- Gives the lower end of a fruit conveyor a smooth face over its rough nylon wall, to take knocks and wipe clean.
- Datum: bottom of the nylon end wall, at its middle.
- The wall is upright, 163 mm high and 8 mm thick. Its flat part is 112 mm wide.
- A ledge juts out 4 mm from the wall, with its underside at a height of 96 mm.
- Pilot holes for 3.5 mm tapping screws are 32 mm to either side, at a height of 72 mm.
- Loads: knocks from crates and boots only.
- Sun, rain and wash-down.
- Three a year.

The face should cover as much of the wall as is flat. A plate 108 mm wide and 72 mm high, from 14 to 86 mm up the wall, spans its flat part to within 2 mm at each side and stays 10 mm under the ledge. It doesn't cover all that is flat: 14 mm below it and the wall above the ledge stay bare nylon, which is thick enough for knocks but harder to wipe clean. To cover them, the plate must start 2 mm up the wall, which makes it 84 mm high. A second plate, 108 mm wide and 53 mm high, must go above the ledge, which is 10 mm thick: from 108 to 161 mm up the wall, on two pilot holes of its own, with sealant along its top edge to keep water out.

It is laser-cut from 2 mm 5052, which stays flat and doesn't rust where a knock chips the paint. At 2 mm it also stands back under the 4 mm ledge, which sheds water over it. The corners have a 4 mm radius, so nobody is scratched and the powder coat covers them evenly; tumbling first takes off the burr.

Two 4 mm holes give the 3.5 mm screws a little room to meet their pilots. With no weight to carry but its own, two screws are enough.

The model, in CadQuery:

```python
"""Foot plate."""

import cadquery as cq

PANEL_T = 2
FOOT_PLATE_SCREWS = [(-32, 72), (32, 72)]

result = (
    cq.Workplane("XZ")
    .center(0, 50)
    .rect(108, 72)
    .extrude(PANEL_T)
    .edges("|Y")
    .fillet(4)
)

screws = (
    cq.Workplane("XZ")
    .pushPoints(FOOT_PLATE_SCREWS)
    .circle(4 / 2)
    .extrude(PANEL_T)
)

result = result.cut(screws)
```
